A robot's swing motor drives a hollow reducer through one pair of spur gears, and this is the large one; 40 are needed a year. It sits on the reducer's input sleeve, which offers a flat 150 mm flange, a pilot 104 mm across and 5 mm high, and six M8 threads on a 125 mm circle. A standing cable pipe of 90 mm passes up the middle. The mating pinion has 21 teeth of module 3, lies 150 mm off the axis, and covers the space from 2 mm below to 28 mm above the flange's face. The gear must pass 200 N m at peak and turn at up to 800 rpm in a sealed, greased room 376 mm across, whose roof is 38 mm above that face.

At a 150 mm centre distance, a 21-tooth pinion of module 3 leaves 79 teeth for this gear, or 237 mm at the pitch circle. The peak torque puts 200 / 0.1185 = 1.7 kN on the teeth. They are 26 mm wide, so the pinion overlaps them by 2 mm on each side, and each is cut 0.15 mm thin for backlash.

The blank is turned from 16MnCr5, drilled and hobbed. It is case hardened because the teeth roll under load at up to 800 rpm. The 104 mm bore is ground afterwards, since it centres the gear on the sleeve and hardening moves it. It also clears the cable pipe by 7 mm all round.

A 142 mm recess leaves a web of 16 mm under the six screws. Their 8 mm heads then end 2 mm below the gear's upper face.

CAD program (CadQuery, mm):

```python
"""Centre gear."""

import math
import cadquery as cq

CLEARANCE = {3: 3.4, 4: 4.5, 5: 5.5, 6: 6.6, 8: 9, 10: 11, 12: 13.5, 16: 17.5, 20: 22}
SWING_MODULE, SWING_TEETH, SWING_GEAR_PCD = 3, (79, 21), 125


def polar(r, angle):
    return r * math.cos(math.radians(angle)), r * math.sin(math.radians(angle))


def flank(module, teeth, r, backlash):
    """Half of the angle that a 20 degree involute tooth spans at radius r."""
    involute = lambda angle: math.tan(angle) - angle
    base = module * teeth / 2 * math.cos(math.radians(20))
    return (math.pi / 2 - backlash / module) / teeth + involute(math.radians(20)) - involute(math.acos(min(base / r, 1)))


BACKLASH = 0.15


def toothed(module, teeth, z0, z1, backlash=BACKLASH):
    """A toothed prism from z0 to z1, its tips proud of the blank; the first tooth points to +x."""
    r = module * teeth / 2
    foot, tip = max(r - 0.95 * module, r * math.cos(math.radians(20))), r + 1.1 * module
    side = lambda radius, k, way, more=0: polar(radius, 360 * k / teeth + way * math.degrees(flank(module, teeth, radius, backlash) + more / radius))
    knee = lambda k, way: side(r - 1.1 * module, k, way, 2 * module / teeth)
    root = lambda k, way: side(r - 1.25 * module, k, way, (0.14 + 3.3 / teeth) * module)
    outline = cq.Workplane("XY", origin=(0, 0, z0)).moveTo(*root(0, -1))
    for k in range(teeth):
        outline = (
            outline.lineTo(*knee(k, -1))
            .lineTo(*side(foot, k, -1))
            .threePointArc(side(r, k, -1), side(tip, k, -1))
            .lineTo(*side(tip, k, 1))
            .threePointArc(side(r, k, 1), side(foot, k, 1))
            .lineTo(*knee(k, 1))
            .lineTo(*root(k, 1))
        )
        if k < teeth - 1:
            outline = outline.lineTo(*root(k + 1, -1))
    return outline.close().extrude(z1 - z0)


CENTRE_GEAR_W = 26

# lead-in chamfers go on every outer corner, but not in the corner of the recess
blank = (
    cq.Workplane("XY")
    .circle(SWING_MODULE * (SWING_TEETH[0] + 2) / 2)
    .circle(104 / 2)
    .extrude(CENTRE_GEAR_W)
    .cut(cq.Workplane("XY", origin=(0, 0, 16)).circle(142 / 2).extrude(CENTRE_GEAR_W - 16))
    .edges("%CIRCLE")
    .filter(lambda e: abs(e.radius() - 142 / 2) > 0.01 or e.Center().z > 16.01)
    .chamfer(0.5)
)

# clearance holes through the web
holes = (
    cq.Workplane("XY")
    .polarArray(SWING_GEAR_PCD / 2, 0, 360, 6)
    .circle(CLEARANCE[8] / 2)
    .extrude(16)
)

result = blank.intersect(toothed(SWING_MODULE, SWING_TEETH[0], -0.1, CENTRE_GEAR_W + 0.1)).cut(holes)
```
